We need a knob for the fireplace's air lever, 1,000 a year. It hangs below the lever's end, where a finger and thumb push it left and right with at most 20 N.

The lever is steel, 5 mm thick, with an M5 thread through it. Take that thread's axis and the lever's underside as datum. At the ends of the lever's travel, the lower edge of the door frame comes to 11 mm behind the axis, between 20 and 22 mm below the lever. Nothing limits the knob to the front or below.

At full fire it may reach 170 C. It should pass as little heat to the fingers as possible, and no hot screw should be within their reach.

Bakelite stays rigid in this heat and conducts badly, so I press the knob from it in a mould. It is 19 mm across and 24 mm long. That is enough for finger and thumb, and it passes the frame's edge with more than 1.5 mm to spare.

A thread in bakelite would be weak, so an M5 x 16 cap screw goes up through the knob into the lever. It crosses an 11 mm web and fills the lever's 5 mm of thread. Its head sits in a 9 mm pocket, 13 mm deep, about 8 mm above the mouth and out of the fingers' way.

The outside narrows downwards by 1 degree, while hole and pocket widen downwards by the same. The knob therefore leaves cavity and core in one direction. The lower rim is rounded to 3.5 mm.

It can still be too hot for bare fingers at full fire. At 170 C it burns them at a touch, as for plastics about 90 C is enough to do so within a second. The fireplace must therefore come with a stove glove, and its manual must say to wear it whenever the lever is moved with the fire lit.

The model, in CadQuery:

```python
"""Damper knob."""

import math
import cadquery as cq


def tan(degrees):
    return math.tan(math.radians(degrees))


KNOB_D, KNOB_L, KNOB_R, KNOB_WEB, MOULD_DRAFT = 19, 24, 3.5, 11, 1
SCREW_D, HEAD_D = 5.8, 9

# Half section: drafted outside, a moulded hole and the pocket for a screw's head
knob = (
    cq.Workplane("XZ")
    .polyline([
        (SCREW_D / 2 - KNOB_WEB * tan(MOULD_DRAFT), 0),
        (KNOB_D / 2, 0),
        (KNOB_D / 2 - KNOB_L * tan(MOULD_DRAFT), -KNOB_L),
        (HEAD_D / 2 + (KNOB_L - KNOB_WEB) * tan(MOULD_DRAFT), -KNOB_L),
        (HEAD_D / 2, -KNOB_WEB),
        (SCREW_D / 2, -KNOB_WEB),
    ])
    .close()
    .revolve(360, (0, 0, 0), (0, 1, 0))
    .faces("<Z")
    .edges(cq.selectors.RadiusNthSelector(-1))
    .fillet(KNOB_R)
)

result = knob
```
